The end of a robot's upper arm has to carry two side plates that hold the elbow. Design the end piece. x runs along the arm from the shoulder, z up, y across, all from the arm's centre line.

- Arm: a 20 mm square profile ending at x = 222, with four M3 threads in its end at y ±7.2, z ±7.2, 9 mm deep.
- Side plates: 1.9 mm thick, inner faces at y ±19.5, each with two holes for 2.9 x 9.5 tapping screws at z 0, x 212 and 230.
- Elbow axis: x 236, z -33. The forearm turns there, so nothing may lie lower than z = -16.
- Load: 2.7 N m about the elbow at stall.
- Keep it light, since the shoulder has to lift it.
- Four a year.

The piece is mostly a spacer, 39 mm across between the plates, with a good hold on the profile. That suits PA12 printed from powder, which is light and takes screws without inserts.

A square pocket 16 mm deep slips over the profile with 0.15 mm of play a side. With that play it only lines the piece up, and stops it after about 1° if the clamp slips in twist. Bending falls on the four end screws: if the piece tips about the profile's edge, the far two, 17.2 mm away, pull 2.7 / 0.0172 / 2 = 78 N each, which is little for M3. They bear on a 4 mm wall, with their heads sunk in 6.4 mm holes from the front.

Each plate has two screws 18 mm apart. If one plate takes the whole stall torque, its screws carry 2.7 / 0.018 = 150 N each. The pilot holes are 9 mm deep, and the rear ones stop just short of the pocket.

The body is 25 mm high, which leaves 2.35 mm of wall above and below the pocket. Its underside at z = -12.5 stays clear of the forearm.

CAD program (CadQuery, mm):

```python
"""Elbow block."""

import cadquery as cq

PILOT = 2.3
CLEAR3 = 3.4
HORN_FACE = 19.5
PROFILE, PROFILE_END, PROFILE_HOLES = 20, 222, 7.2
ELBOW_BLOCK, ELBOW_SCREWS = (206, 236), [(212, 0), (230, 0)]
BOTH = (-1, 1)

ELBOW_SEAT = PROFILE_END + 4

cap = (
    cq.Workplane("XY", origin=(ELBOW_BLOCK[0], 0, 0))
    .box(ELBOW_BLOCK[1] - ELBOW_BLOCK[0], 2 * HORN_FACE, 25, centered=(False, True, True))
    .edges("|Y and >X and >Z")
    .fillet(3)
)

# Socket for the profile
cap = (
    cap.copyWorkplane(cq.Workplane("YZ", origin=(ELBOW_BLOCK[0], 0, 0)))
    .rect(PROFILE + 0.3, PROFILE + 0.3)
    .cutBlind(PROFILE_END - ELBOW_BLOCK[0])
)

# Profile screws, with their heads seated at ELBOW_SEAT
cap = (
    cap.copyWorkplane(cq.Workplane("YZ", origin=(ELBOW_BLOCK[1], 0, 0)))
    .rarray(2 * PROFILE_HOLES, 2 * PROFILE_HOLES, 2, 2)
    .cboreHole(CLEAR3, 6.4, ELBOW_BLOCK[1] - ELBOW_SEAT)
)

# Pilot holes in both horn faces
for side in BOTH:
    pilots = (
        cq.Workplane("XZ", origin=(0, side * HORN_FACE, 0))
        .pushPoints(ELBOW_SCREWS)
        .circle(PILOT / 2)
        .extrude(side * (HORN_FACE - 10.5))
    )
    cap = cap.cut(pilots)

result = cap
```
